- The outlet tube of a gas burner that stands up through an oven's hearth. The flame burns in its sheltered mouth.
- Measured from the top of the mounting plate: the cooking floor is at 140 mm, and the mouth must be above it.
- Below, it is fixed gas-tight to a steel base with a 62 mm band whose top is at 4 mm, and a 55.6 mm pilot that rises to 16 mm.
- Inside the mouth lies a slotted plate, 58.2 mm across and 1.5 mm thick, with a ring 8 mm high on it. The ring must stay below the rim.
- A twin tube stands alongside, 66 mm between axes.
- An ignition rod, adjustable in height, sparks to the rim at a radius of 30 mm.
- The rim may reach 400 °C.
- Quantity: 3,000 a year.

Plain tube does most of this job: mild steel, 62 × 3 mm, sawn and then faced to 161 mm. Its bore fits the pilot, its outside is flush with the band for welding, and 4 mm stays free between the twin tubes. Standing on the band, the rim is at 165 mm, 25 mm above the cooking floor.

The only other machining is a counterbore in the mouth, 59 mm across and 12 mm deep. It leaves a 1.5 mm ledge for the slotted plate, which still laps it by 0.7 mm when pushed to one side. Plate and ring take up 9.5 mm of the depth, so the flame's root is 2.5 mm or more below the rim.

The wall left at the mouth is 1.5 mm, centred on a radius of 30.25 mm, where the spark lands. Heat-resisting paint covers the outside, but the rim stays bare so that the spark finds earth.

CAD program (OpenSCAD, mm):

```openscad
// Head. The flame plate lies on the ledge of the counterbore.
//
// z = 0 is the tube's lower end, 4 mm above the top of the mounting plate.

$fn = 96;

head_d = 62;
head_wall = 3;
head_h = 161;
seat_d = 59;
flame_drop = 12;

eps = 0.01;

module tube(d, wall, length) {
    linear_extrude(length)
        difference() {
            circle(d = d);
            circle(d = d - 2 * wall);
        }
}

module head() {
    difference() {
        tube(head_d, head_wall, head_h);
        translate([0, 0, head_h - flame_drop])
            cylinder(d = seat_d, h = flame_drop + eps);
    }
}

head();
```
